Each of two suction hoses ends on a steel pipe stub above a filter cover, and must come off by hand when the filter is changed. This piece makes that joint. The stub is 50 mm in outside diameter and 40 mm long, standing upright; the hose comes down on the same axis, 56 mm in outside diameter with a 50 mm bore. The joint must hold 240 mbar of suction without leaking, stay on when the hose is nudged, and leave the air's path open. Knurled nuts stand beside the stub, no nearer than 59 mm to its axis. It is used indoors and on building sites, in fine dust. At two a machine, 4,000 are needed a year.

Sealing on two different diameters without clamps calls for a soft piece that stretches over one and grips the other. I mould it in TPE, 100 mm long and stepped.

The lower bore is 48 mm at the rim and 49 mm deeper in, so it stretches over the 50 mm stub. The upper bore narrows from 55.2 to 54 mm and squeezes the 56 mm hose. A shoulder at 46 mm stops the hose above the stub's end. Suction helps: on the hose's area it pulls the joint together with about 59 N.

Walls of about 5 mm below and 7 mm above keep the piece from sucking flat and give the hand something to hold. Outside it grows from about 57 to 70 mm, well clear of the nuts. Both bores widen toward the hose's end, so a single core draws straight out and the mould needs no slides.

The model, in FreeCAD:

```python
"""Cuff."""

import FreeCAD as App
import Part
from FreeCAD import Vector

HOSE_D = 56
SPIGOT_D = 50
CUFF_D, CUFF_TOP_D, CUFF_H, CUFF_STEP = 58, 69, 100, 42

low, high, step = CUFF_D / 2, CUFF_TOP_D / 2, CUFF_STEP

points = [
    Vector(SPIGOT_D / 2 - 1, 0, 0),
    Vector(low - 0.3, 0, 0),
    Vector(low + 0.3, 0, step - 3),
    Vector(high - 0.5, 0, step + 1),
    Vector(high + 0.3, 0, CUFF_H),
    Vector(HOSE_D / 2 - 0.4, 0, CUFF_H),
    Vector(HOSE_D / 2 - 1, 0, step + 4),
    Vector(SPIGOT_D / 2 - 0.5, 0, step + 4),
]
profile = Part.Face(Part.makePolygon(points + [points[0]]))

result = profile.revolve(Vector(0, 0, 0), Vector(0, 0, 1), 360)
Part.show(result)
```
